Eight pistons of a pipetting head must move as one. Design the bar that carries them, for 200 heads a year. Datum: the middle of the piston row; x outward, y along the row.

- Pistons: 4.5 mm in diameter, 9 mm apart, with heads 5.4 × 1.5 mm. They are put in singly from above and must find their own seals; a flat plate then holds the heads without play.
- Drive: a push rod with an M3 end at x = 2, y = 0.
- Guides: two fixed 4 mm ground rods at x = 2, y = ±39.
- Stroke: 24.5 mm. Over the last 10 mm the underside presses two rods at x = 4.5, y = ±18, with about 64 N together. Seal drag adds 14 N.
- Room: x from −4.6 to 8, y to ±43.5. At the lowest point the pressing face is 12 mm above a block; a 1.5 mm plate lies on this to y = ±35.5.
- No lubricant on the guides.

Dry sliding on ground rods points to acetal, milled, since 200 a year doesn't pay for a mould. The bar is 12 × 86 mm and 7 mm thick.

Seven millimetres of guide would let it rock, because the push rod, the pistons and the ejector rods don't lie on one line. Each end therefore has a leg 10 mm deep, which makes the guides 17 mm long. At the lowest point the legs still clear the plate below by 0.5 mm.

One guide hole is 4.03 mm and does the guiding. The other is 4.2 mm and only stops the bar from turning, so an error of 0.1 mm in the rods' spacing can't jam it.

The piston holes are 4.6 mm, which lets each piston settle to its own seal. Their recesses are 1.47 mm deep, so the heads stand 0.03 mm proud and the plate nips them. Two M2 threads hold that plate.

Ejection bends the middle with roughly 700 N mm. On 9 × 7² / 6 = 73 mm³ that is about 10 MPa.

The model, in CadQuery:

```python
"""Piston bar 200. Here the piston row lies at x = 9, and the pressing face at z = 0."""

import cadquery as cq

SIDES = (-1, 1)
WELL_PITCH = 9
CHANNELS = 8
NOZZLES = [(WELL_PITCH, (k - (CHANNELS - 1) / 2) * WELL_PITCH) for k in range(CHANNELS)]
BIG_PISTON = 4.5
SMALL_PISTON = 1.5
PISTON_HEAD_H = 1.5
PISTON_HEAD = {BIG_PISTON: 5.4, SMALL_PISTON: 2.6}
GUIDE_RODS = [(11, s * 39) for s in SIDES]
GUIDE_ROD_D = 4
GUIDE_PLAYS = (0.03, 0.2)
KEEPER_SCREWS = [(13.5, s * 27) for s in SIDES]
BAR_T = 7
BAR_X = (4.7, 16.7)
BAR_HALF = 43
BAR_LEG = (8, 10)
PUSH_ROD = (11, 0)

piston = BIG_PISTON

leg, drop = BAR_LEG
width = BAR_X[1] - BAR_X[0]
base = cq.Workplane("XY", origin=(BAR_X[0], 0, -drop))

# Square on the inner side, rounded outside.
bar = (
    base.box(width, 2 * BAR_HALF, drop + BAR_T, centered=(False, True, False))
    .edges("|Z and >X")
    .fillet(1.5)
    .cut(base.box(width, 2 * (BAR_HALF - leg), drop, centered=(False, True, False)))
)

bar = (
    bar.faces(">Z")
    .workplane(origin=(0, 0, 0))
    .tag("top")
    .pushPoints(NOZZLES)
    .cboreHole(piston + 0.1, PISTON_HEAD[piston] + 0.2, PISTON_HEAD_H - 0.03)
    .workplaneFromTagged("top")
    .pushPoints(KEEPER_SCREWS)
    .hole(2)
    .workplaneFromTagged("top")
    .pushPoints([PUSH_ROD])
    .hole(3)
)
for rod, play in zip(GUIDE_RODS, GUIDE_PLAYS):  # one rod guides it; the other only keeps it from turning
    bar = bar.workplaneFromTagged("top").pushPoints([rod]).hole(GUIDE_ROD_D + play)

result = bar
```
